Inside a plastic cup of 86 mm bore, this piece holds a drone's motor above its speed controller and carries away the controller's heat. Seen from the rotor's axis, the motor stands on top with four M4 threads on a 36 mm circle, on the diagonals, and a 17 mm shaft flange turning at its centre. The cup offers four screw seats below, also on the diagonals, at radius 32 mm, for M3 screws from underneath. The controller, 50 × 28 mm, presses against the underside and has two M3 ears 20 mm either side of the axis, and three 2.5 mm motor leads pass upward at radius 34.5 mm, midway between two seats. Thrust is 59 N upward; 720 a year.

Heat and screws set this part more than strength. Each arm takes about 15 N from a motor screw at radius 18 mm to a seat at 32 mm: 15 × 14 = 210 N·mm, under 10 MPa in a 12 × 4 mm section. I use 4 mm 6061, which conducts well, gives an M3 thread eight turns and has room for countersunk M4 heads.

Those heads must be sunk, because the controller lies flat against the same face. The 52 mm hub covers the controller's middle, and a 19 mm hole clears the turning shaft flange.

The four arms follow the diagonals, where motor screws and seats line up. The gaps between them let the three leads rise to the windings. The arms end at radius 42.7 mm, just inside the cup.

The flat outline is laser-cut. The countersinks and six M3 threads are then made in a jig, so no loose nuts are needed inside the cup.

CAD program (build123d, mm):

```python
"""Motor web."""

import math
from build123d import *

CLEAR = {3: 3.4, 4: 4.5, 5: 5.5}
TOWER_R = 32
WEB_T, WEB_HUB_D, WEB_R, WEB_ARM_W, WEB_HOLE, WEB_SINK_D = 4, 52, 42.7, 12, 19, 9  # the hole clears the flange of the motor's shaft
ESC_EAR_Y = 20
MOTOR_PCD = 36
TOWERS = [45 + 90 * k for k in range(4)]


def polar(r, angle):
    return r * math.cos(math.radians(angle)), r * math.sin(math.radians(angle))


with BuildPart() as web:  # carries the motor and takes the controller's heat
    with BuildSketch() as outline:
        Rectangle(2 * WEB_R, WEB_ARM_W, rotation=TOWERS[0])
        Rectangle(2 * WEB_R, WEB_ARM_W, rotation=TOWERS[1])
        Circle(WEB_R, mode=Mode.INTERSECT)
        Circle(WEB_HUB_D / 2)
        fillet(outline.vertices(), 2)
        Circle(WEB_HOLE / 2, mode=Mode.SUBTRACT)
    extrude(amount=WEB_T)
    with Locations(Rot(180, 0, 0)), PolarLocations(MOTOR_PCD / 2, 4, start_angle=TOWERS[0]):
        CounterSinkHole(CLEAR[4] / 2, WEB_SINK_D / 2, counter_sink_angle=90)
    with Locations(*[polar(TOWER_R, a) for a in TOWERS], (0, ESC_EAR_Y), (0, -ESC_EAR_Y)):
        Hole(3 / 2)

result = web.part
```
